Two castings, one with the main mirror and one with the front glass, must be held in line and the space between them closed against light and dust. This part does that in a telescope carried by car and used in heavy dew.

Each casting fits over the part's end with a 232.5 mm bore, 23 mm deep, and the two shoulders are 315 mm apart. Three M5 screws go through each casting, 120 degrees apart and 11 mm from its shoulder, with nuts or heads that stand up to 6.2 mm high inside. A 206 mm mirror moves past the rear nuts. The front casting and its glass weigh about 15 N. The inside must not reflect stray light. Plan for 4,000 a year.

The load is tiny: 15 N over 300 mm bends a large thin cylinder with less than 0.1 MPa. What matters is roundness and surviving a knock, at low weight. I use 1.5 mm sheet of 5052-H32 aluminium, which rolls and welds well and comes to about 0.9 kg. A drawn tube of this diameter would be a special order.

The six holes are laser cut while the sheet is flat; then it is rolled, seam welded and painted, silver outside and black inside. Black paint alone would still glance light onto the mirror at shallow angles, so 0.5 mm black felt is glued over it, from 23 mm ahead of the rear end to the front end, with 12 mm holes round the front screws. The outside is 232 mm, which leaves 0.25 mm all round in the castings for paint and a slightly uneven seam. The holes are 6 mm for 5 mm screws, so rolling errors don't stop assembly.

The bore is 229 mm. With the nuts in place there is still about 5 mm between them and the mirror's edge.

CAD program (FreeCAD, mm):

```python
"""Tube. z runs forward along its axis; the rear end, at the rear casting's shoulder, is at z = -93."""

import FreeCAD as App
import Part
from FreeCAD import Vector

THIRDS = (0, 120, 240)
CELL_R = 119
TUBE_R = 116
TUBE_T = 1.5
TUBE_SEAT = 23
TUBE_ENDS = (-93, 222)
FRONT_RIM, REAR_RIM = TUBE_ENDS[1] - TUBE_SEAT, TUBE_ENDS[0] + TUBE_SEAT
TUBE_SCREWS, TUBE_HOLE = (REAR_RIM - 12, FRONT_RIM + 12), 6


base = Vector(0, 0, TUBE_ENDS[0])
length = TUBE_ENDS[1] - TUBE_ENDS[0]
tube = Part.makeCylinder(TUBE_R, length, base).cut(
    Part.makeCylinder(TUBE_R - TUBE_T, length, base)
)

tube_holes = [
    Part.makeCylinder(TUBE_HOLE / 2, CELL_R, Vector(0, 0, z), Vector(1, 0, 0))
    for z in TUBE_SCREWS
]
for angle in THIRDS:
    for hole in tube_holes:
        tube = tube.cut(hole.rotated(Vector(0, 0, 0), Vector(0, 0, 1), angle))

result = tube
Part.show(result)
```
